- Joins two hose inlets to the single feed pipe of a water cannon; one per machine, 100 machines a year.
- Datum: the point where the three pipe axes meet, all in one level plane.
- The feed pipe is stainless, 88.9 mm outside with a 3 mm wall. It ends square, 80 mm from the datum.
- Two inlet pipes of the same section leave the datum on the other side, 38° to either side of the feed pipe's axis.
- Water flows from both inlets into the feed pipe, 80 L/s in all at 12 bar.
- The hoses' pull is taken elsewhere.
- The joints must stay tight and must not rust.

Three equal pipes can meet without a fitting if each is cut on the plane halfway to its neighbour. Between stem and inlet there are 142°, so both cuts stand at 71° to the stem's axis. All the cut edges then match, and the seams are butt welds between equal walls.

The stem is sawn from 88.9 × 3 mm tube in stainless 304, like the pipe that it joins. One end is square. The other has the two mitres and comes to a ridge. It is 80 mm long on its axis and about 15 mm shorter at the sides.

The bore stays 82.9 mm, with no step at the feed pipe. At 12 bar the hoop stress in the plain tube is 1.2 × 82.9 / 6 = 17 MPa. The crotch between the mitres is stressed more, so it needs a pressure test.

The part in build123d (millimetres):

```python
"""Fork stem."""

from math import cos, radians, sin
from build123d import *

def polar(radius, angle):
    return radius * cos(radians(angle)), radius * sin(radians(angle))


PIPE_D = 88.9
PIPE_WALL = 3
PIPE_BORE = PIPE_D - 2 * PIPE_WALL
FORK_ANGLE = 38
STEM_L = 80
CUT = Mode.SUBTRACT


def outline(corners, plane=Plane.XY, ease=fillet):
    """Sketch through corners (x, y) or (x, y, radius)."""
    if sum(a[0] * b[1] - a[1] * b[0] for a, b in zip(corners, corners[1:] + corners[:1])) < 0:
        corners = corners[::-1]
    with BuildSketch(plane) as sketch:
        Polygon(*[c[:2] for c in corners], align=None)
        for corner in corners:
            if corner[2:]:
                ease(sketch.vertices().sort_by_distance((*corner[:2], 0))[0], corner[2])
    return sketch.sketch


length = STEM_L
left = 180 - FORK_ANGLE
right = 180 - FORK_ANGLE

reach = PIPE_D * 2
with BuildPart() as pipe:
    with BuildSketch(Plane.YZ):
        Circle(PIPE_D / 2)
        Circle(PIPE_BORE / 2, mode=CUT)
    extrude(amount=-length)
    a, b = polar(reach, 180 - left / 2), polar(reach, right / 2 - 180)
    extrude(outline([(0, 0), b, (reach, b[1]), (reach, a[1]), a]), PIPE_D, both=True, mode=CUT)

result = pipe.part
```
